This bracket sits under the cap of a robot's shoulder and does three jobs: it clamps the main cable bundle, carries a small battery board and holds the battery.

From the shoulder axis, with z = 0 on the casting's top face: two lugs at x -89, y ±14 take M4 screws from above. The 25 mm bundle runs along x at y 0, z -57.5. Its clip is centred at x -100, flat side up at z -43.5, with an M5 hole at y 21.5. The board is 56 x 30 with M3 holes on 48 x 22. The cell, 14.5 x 50, lies across the arm in a clip with one M5 hole 16.25 from its centre. Other cables rise from x -40 rearward.

Expect 30 N on the bundle. Make it for 400 robots a year; the space is closed and dry.

Three jobs at three levels fit one channel: a top flange on the lugs, an upright web for the board and a lower flange for the bundle. It is 2 mm DC01, laser cut, folded twice and zinc plated.

Both flanges point forward from a web at x -61. The bundle's clip thus hangs only 11 mm ahead of the lug screws, and a downward pull hardly tips them. A pull along the bundle acts 58.5 mm below the top flange: at the upper bend, 30 N x 58.5 mm on 64 x 2² / 6 = 42.7 mm³ gives 41 MPa. The same 1.76 N m tips the two lug screws; even on a lever of 5 mm that is 176 N each, which an M4 bears easily.

The 64 mm width comes from the 56 mm board. Four 4.2 mm holes in the web take pressed-in standoffs, which hold the board on the rear side, still ahead of the rising cables. The battery lies on top of the upper flange, with its clip's hole on the centre line between the lug screws.

CAD program (CadQuery, mm):

```python
"""Shoulder bracket. The shoulder axis is x = y = 0; the casting's top face, the brief's z = 0, is at z = 431 here."""

import cadquery as cq

ARM_TOP = 431
CLEAR = {3: 3.4, 4: 4.5, 5: 5.5, 6: 6.6, 8: 9, 10: 11}


def both_sides(*places):
    return [(x, side * y) for x, y in places for side in (1, -1)]


BRACKET_SCREWS = both_sides((-89, 14))
SHEET_T = 2
BEND_R = 2
CLIP_BAND = 1.5
CLIP_EAR = 9
BUNDLE_D = 25
ARM_CLIP = (-100, 373.5)
ARM_BRACKET_X, ARM_BRACKET_HALF = (-97, -61, -109), 32  # tip of the top flange, web, tip of the foot
BOARD_HOLES = (48, 22)
BOARD_Z = 412
CELL, CELL_X = (14.5, 50), -70  # ER14505

CLIP_LIFT = BUNDLE_D / 2 + CLIP_BAND
ARM_CLIP_SCREW, CELL_CLIP_SCREW = (ARM_CLIP[0], BUNDLE_D / 2 + CLIP_EAR), (CELL_X - CELL[0] / 2 - CLIP_EAR, 0)
BOARD_POSTS, BOARD_POST_D = [(i * BOARD_HOLES[0] / 2, BOARD_Z + k * BOARD_HOLES[1] / 2) for i in (-1, 1) for k in (-1, 1)], 4.2

(tip, web, toe), top, foot = ARM_BRACKET_X, ARM_TOP + SHEET_T / 2, ARM_CLIP[1] + CLIP_LIFT + SHEET_T / 2
t = SHEET_T / 2
outer_r = BEND_R + SHEET_T

# folded sheet: top flange, web and foot
bracket = (
    cq.Workplane("XZ")
    .moveTo(tip, top + t)
    .lineTo(web + t - outer_r, top + t)
    .tangentArcPoint((outer_r, -outer_r))
    .lineTo(web + t, foot - t + outer_r)
    .tangentArcPoint((-outer_r, -outer_r))
    .lineTo(toe, foot - t)
    .lineTo(toe, foot + t)
    .lineTo(web - t - BEND_R, foot + t)
    .tangentArcPoint((BEND_R, BEND_R))
    .lineTo(web - t, top - t - BEND_R)
    .tangentArcPoint((-BEND_R, BEND_R))
    .lineTo(tip, top - t)
    .close()
    .extrude(ARM_BRACKET_HALF, both=True)
)

# screw holes in the top flange
bracket = (
    bracket.copyWorkplane(cq.Workplane("XY", origin=(0, 0, top + t)))
    .pushPoints(BRACKET_SCREWS)
    .hole(CLEAR[4], 2 * SHEET_T)
    .pushPoints([CELL_CLIP_SCREW])
    .hole(CLEAR[5], 2 * SHEET_T)
)

# clip screw hole in the foot
bracket = (
    bracket.copyWorkplane(cq.Workplane("XY", origin=(0, 0, foot + t)))
    .pushPoints([ARM_CLIP_SCREW])
    .hole(CLEAR[5], 2 * SHEET_T)
)

# board post holes in the web
bracket = (
    bracket.copyWorkplane(cq.Workplane("YZ", origin=(web + t, 0, 0)))
    .pushPoints(BOARD_POSTS)
    .hole(BOARD_POST_D, 2 * SHEET_T)
)

result = bracket
```
